In transport, the two propeller blades of each drone arm lie folded back along it and must not flap. Design a holder that a gloved hand pushes onto the arm, and takes off before flight.

The arm is a level 30 mm tube with about 150 mm free between cable ties. A 6 mm hose runs along its underside.

The folded blades rise toward their tips, so the holder has one place: its middle sits 30 mm outward of the inner tie, 238 mm from the motor's axis. Measured there from the tube's axis, the blades' centre lines lie 24 mm to each side and 62 mm up. There each blade is 26 mm wide and 2.4 mm thick, and tilted by 8 degrees: one has its outer edge low, the other its outer edge high. On half of the arms the tilts are reversed. The blades swing in level, from the sides. They are plastic and must not be scratched. Expect 720 a year, and some lost ones.

Foam grips without scratching, and one flat profile can do every job, so the holder is cut by laser from 20 mm sheet.

The hole for the arm is 29 mm, 1 mm under the tube. Below, it opens through a throat about 20 mm wide: the foam spreads over the 30 mm tube and closes under it, and the gap leaves the hose free.

Each blade goes into a slit 1.5 mm high, so the foam pinches its 2.4 mm. The slits follow the 8 degree tilt and flare toward the sides, to let the blades find their way in. A blade's inner edge enters first, 1.8 mm above or below the blade's centre line. With a HOLDER_MOUTH of 7 mm, the mouth would reach only 0.5 mm that way at the body's side, and the edge would butt against the foam. At 16 mm it reaches 3.6 mm that way, and the thin blade bends into the slit. The body is 78 mm wide and covers the blades' outer edges, 37 mm from the middle.

Turned end for end on the tube, the same piece suits the reversed tilts, so there is only one kind to stock.

CAD program (CadQuery, mm):

```python
"""Blade holder. Foam that grips the arm; the blades swing in from the sides through flared mouths, and its two slits pinch them."""

import cadquery as cq

TUBE_D = 30
HOLDER_T = 20
HOLDER_W = 78
HOLDER_TOP = 87
HOLDER_LOBE = 26
BELL_BOSS = 40
BLADE_PIVOT = 24
ROOT_T = 6.5
HUB_BASE = 5
SHIM_T = 0.5
BLADE_SEAT = BELL_BOSS + HUB_BASE
BLADE_Z = BLADE_SEAT + SHIM_T + ROOT_T / 2
HOLDER_SLOT_Z, HOLDER_SLOT, HOLDER_SLOT_ANGLE, HOLDER_MOUTH = BLADE_Z + 13.6, 1.5, 8, 16  # the blade is 2.4 thick there

half = HOLDER_W / 2
holder = (
    cq.Workplane("YZ")
    .polyline([(-half, HOLDER_TOP), (-half, 22), (-HOLDER_LOBE + 4, 2), (HOLDER_LOBE - 4, 2), (half, 22), (half, HOLDER_TOP)])
    .close()
    .extrude(HOLDER_T / 2, both=True)
    .edges("|X")
    .filter(lambda e: e.Center().z > 10)
    .fillet(10)
)
holder = holder.union(cq.Workplane("YZ").circle(HOLDER_LOBE).extrude(HOLDER_T / 2, both=True))
holder = holder.cut(cq.Workplane("YZ").circle(TUBE_D / 2 - 0.5).extrude(HOLDER_T / 2, both=True))
holder = holder.cut(
    cq.Workplane("YZ")
    .polyline([(-9, 0), (-12, -HOLDER_LOBE), (12, -HOLDER_LOBE), (9, 0)])
    .close()
    .extrude(HOLDER_T / 2, both=True)
)
for side in (-1, 1):
    plane = cq.Plane.named("YZ", origin=(0, side * BLADE_PIVOT, HOLDER_SLOT_Z)).rotated((0, 0, 90 - 90 * side - HOLDER_SLOT_ANGLE))
    slot = cq.Workplane(plane).slot2D(36, HOLDER_SLOT).extrude(HOLDER_T / 2, both=True)
    mouth = (
        cq.Workplane(plane)
        .polyline([(8, 0), (half - BLADE_PIVOT + 2, -HOLDER_MOUTH / 2), (half - BLADE_PIVOT + 2, HOLDER_MOUTH / 2)])
        .close()
        .extrude(HOLDER_T / 2, both=True)
    )
    holder = holder.cut(slot).cut(mouth)

result = holder
```
